Design the side wall of a tracked robot's hull. Two axle units are clamped to it and must slide 8 mm outward when the tracks are tensioned. Origin midway between the axles, x along, y up.

- Each unit has a tongue 6 thick and 43.8 high, from x = 120 outward, in the wall's own plane; from x = 163 the unit has full height. The tongue's end corners, and the inside corners where it meets the full height, have radius 3.5.
- Four M5 screws clamp each unit from outside, at x = 134 and 147, y = ±35, with 6 kN each. They enter a plate of the unit that lies against the wall's inner face, and each pair has a steel strip 25 x 14 x 2 under its heads, which bridges any slot. A blow asks 110 N m about their middle.
- Battery: 150 x 50 mm, centred at y = -8, lifted out sideways by gloved fingers at its ends.
- Its cradle hangs inside on M4 screws at x = ±88, y = 9 and -25. A cover outside has M4 screws at x = ±104, y = -8.
- Sheets close the hull at y = ±49, with M3 screws at x = ±50 and ±150.

Wet and dusty; 20 a year.

The wall is 6 mm 6061, the thickness of the tongues, so both can lie in one plane. It also leaves room for M3 threads in its top and bottom edges. A laser cuts the outline, and the faces that guide the tongues are milled.

Each end is a fork 44 high with its root at 119, which gives 0.1 mm of play above and below. The prongs end at 162, 1 mm short of the unit. Each has one slot 5.5 wide for both of its clamp screws, 21 mm between end centres: 13 for the screws and 8 for the travel. The slot's end is the stop.

Friction holds the corner: 4 x 6 kN x 0.2 x 35.6 mm = 171 N m, against 110.

The battery hatch is 152 x 52, for 1 mm all round. A rounded slot of 186 x 20 across it leaves 18 mm for fingers at each end of the pack.

The part in FreeCAD (millimetres):

```python
"""Hull side. z runs outward from the hull's middle plane, so the wall lies between z = 102.5 and 108.5."""

import FreeCAD as App
import Part
from FreeCAD import Vector

CLEAR = {2.5: 2.9, 3: 3.4, 4: 4.5, 5: 5.5, 6: 6.6}
COARSE = {2.5: 0.45, 3: 0.5, 4: 0.7, 5: 0.8, 6: 1, 8: 1.25}
HULL_H = 98
SIDE_IN = 102.5
SIDE_T = 6
SIDE_OUT = SIDE_IN + SIDE_T
SKIN_SIDE_SCREWS = (-150, -50, 50, 150)
POD_UP = -8
POD_SCREWS = 104
BATTERY = (150, 50, 55)
BATTERY_PLAY = 1
CRADLE_EAR = 88
FINGER_W = 20
FINGER_REACH = 18
CRADLE_SCREW_SPAN = 34
TAKE_UP = 8
FORK_R = 3.5
SIDE_FORK = (119, 44)
PRONG_TO = 162
CLAMP_SCREWS = (134, 147)
CLAMP_Y = 35


def corners_of(w, h, x=0, y=0):
    return [(x + i * w / 2, y + j * h / 2) for i in (-1, 1) for j in (-1, 1)]


def drilled(body, holes):
    """A hole is a dictionary: at, along, d, depth, and perhaps thread (its depth). Threads stand at their major diameter."""
    for hole in holes:
        at, along = Vector(*hole["at"]), Vector(*hole["along"])
        body = body.cut(Part.makeCylinder(hole["d"] / 2, hole.get("thread", hole["depth"]), at, along))
        if "thread" in hole:
            body = body.cut(Part.makeCylinder((hole["d"] - COARSE[hole["d"]]) / 2, hole["depth"], at, along))
    return body


def block(w, h, x=0, y=0):
    """A box through the wall's thickness, centred at x, y."""
    return Part.makeBox(w, h, SIDE_T, Vector(x - w / 2, y - h / 2, SIDE_IN))


def slot(span, width, x=0, y=0):
    """A round-ended slot through the wall, with its ends' centres span apart along x."""
    a, r = span / 2, width / 2
    p = [Vector(x + i, y + j, SIDE_IN)
         for i, j in ((-a, -r), (a, -r), (a + r, 0), (a, r), (-a, r), (-a - r, 0))]
    edges = [
        Part.LineSegment(p[0], p[1]).toShape(),
        Part.Arc(p[1], p[2], p[3]).toShape(),
        Part.LineSegment(p[3], p[4]).toShape(),
        Part.Arc(p[4], p[5], p[0]).toShape(),
    ]
    return Part.Face(Part.Wire(edges)).extrude(Vector(0, 0, SIDE_T))


def upright(edge):
    return abs(edge.BoundBox.ZLength - SIDE_T) < 1e-3 and edge.BoundBox.DiagonalLength < SIDE_T + 1e-3


def tapped(points, along, d, depth, through=False):
    if through:
        return [dict(at=p, along=along, d=d, depth=depth) for p in points]
    return [dict(at=p, along=along, d=d, depth=depth + 3 * COARSE[d], thread=depth) for p in points]


def on(z, points):
    return [(x, y, z) for x, y in points]


DOWN = (0, 0, -1)

CRADLE_SCREWS = corners_of(2 * CRADLE_EAR, CRADLE_SCREW_SPAN, 0, POD_UP)
POD_SCREW_AT = [(s * POD_SCREWS, POD_UP) for s in (-1, 1)]
HATCH = (BATTERY[0] + 2 * BATTERY_PLAY, BATTERY[1] + 2 * BATTERY_PLAY)
FINGER_L = BATTERY[0] + 2 * FINGER_REACH
CLAMP_MID, CLAMP_SPAN = sum(CLAMP_SCREWS) / 2, CLAMP_SCREWS[1] - CLAMP_SCREWS[0]


def side_blank():
    root, half = SIDE_FORK[0], SIDE_FORK[1] / 2
    blank = block(2 * PRONG_TO, HULL_H)
    # the forks that take the drive units, open at the plate's ends
    reach = PRONG_TO + 20 - root
    for s in (-1, 1):
        blank = blank.cut(block(reach, 2 * half, s * (root + reach / 2)))
    blank = blank.makeFillet(FORK_R, [e for e in blank.Edges
                                      if upright(e) and abs(abs(e.CenterOfMass.y) - half) < 1e-3])

    hatch = block(*HATCH, 0, POD_UP)
    hatch = hatch.makeFillet(3, [e for e in hatch.Edges if upright(e)])
    blank = blank.cut(hatch)  # battery hatch under the outside cover
    return blank.cut(slot(FINGER_L - FINGER_W, FINGER_W, 0, POD_UP))


def clamp_slots():
    """Their ends stop a drive unit's travel."""
    return [slot(CLAMP_SPAN + TAKE_UP, CLEAR[5], x, y)
            for x, y in corners_of(2 * CLAMP_MID + TAKE_UP, 2 * CLAMP_Y)]


SIDE_HOLES = (tapped(on(SIDE_OUT, CRADLE_SCREWS + POD_SCREW_AT), DOWN, 4, SIDE_T, True)
              + [h for s in (-1, 1) for h in tapped([(x, s * HULL_H / 2, SIDE_IN + SIDE_T / 2) for x in SKIN_SIDE_SCREWS], (0, -s, 0), 3, 7)])

side = drilled(side_blank(), SIDE_HOLES)
for clamp_slot in clamp_slots():
    side = side.cut(clamp_slot)

result = side
Part.show(result)
```
